- Purpose: gives two ball bearings a true, lasting seat inside a moulded plastic tower, in the blade base of a blender.
- Datum: the sleeve's lower end, z = 0, level with the plastic step that stops the lower bearing.
- Bearings: outer rings 19 mm in diameter and 6 mm wide, at z 0 to 6 and 6.5 to 12.5. They must slide in by hand from the top.
- A spring plate presses on the upper ring at z 12.5, and must touch nothing else.
- Tower: 26 mm outside diameter; it needs at least 1.5 mm of plastic round the sleeve.
- Load at a jam: 140 N sideways at the lower bearing, 108 N the opposite way at the upper. The sleeve may neither turn nor creep out.
- Damp surroundings; shaft speed 20,000 rpm.
- 100,000 a year.

Plastic would creep under the bearings, so the seat is stainless 304, turned from drawn tube in one chucking. That keeps the bore true to the outside.

The bore is 19.01 mm, an H7 seat in which the rings slide. At the top it opens by 0.3 mm a side over 0.5 mm, to lead them in. The length is 12.2 mm: the upper ring stands 0.3 mm proud, and the plate presses on the ring, not on the sleeve.

The outside is 22 mm, which leaves a steel wall of 1.5 mm and 2 mm of plastic round it. At a jam the lower bearing loads that plastic with 140 N over 22 × 6 mm, about 1 MPa. A groove 2 mm wide and 0.4 deep at mid-length fills with plastic and stops the sleeve from sliding out; a knurl stops it from turning.

CAD program (FreeCAD, mm):

```python
"""Bearing sleeve. Gives the outer rings a true seat. Its outside is knurled, and drawn plain"""

import FreeCAD as App
import Part
from FreeCAD import Vector

PLATE_T = 0.5
HUB_TOP = 26
BEARING_D = 19
BEARING_W = 6
SEAT_D = BEARING_D + 0.01
SLEEVE_D, SLEEVE_GROOVE_D, SLEEVE_GROOVE_W = 22, 21.2, 2  # knurled, and moulded into the tower
SPACER_T = 0.5
LEAD_IN = 0.5
BEARING_TOP = HUB_TOP - PLATE_T
BEARING_SEAT = BEARING_TOP - 2 * BEARING_W - SPACER_T
TOWER_TOP = BEARING_TOP - 0.3
SLEEVE_H = TOWER_TOP - BEARING_SEAT


def turned(corners):
    """A solid of revolution about z from corners (r, z)."""
    points = [Vector(r, 0, z) for r, z in corners]
    profile = Part.Face(Part.makePolygon(points + points[:1]))
    return profile.revolve(Vector(0, 0, 0), Vector(0, 0, 1), 360)


r, groove_r, low, high = SLEEVE_D / 2, SLEEVE_GROOVE_D / 2, (SLEEVE_H - SLEEVE_GROOVE_W) / 2, (SLEEVE_H + SLEEVE_GROOVE_W) / 2

result = turned([(SEAT_D / 2, 0), (r, 0), (r, low), (groove_r, low), (groove_r, high), (r, high), (r, SLEEVE_H),
                 (SEAT_D / 2 + 0.3, SLEEVE_H), (SEAT_D / 2, SLEEVE_H - LEAD_IN)])
Part.show(result)
```
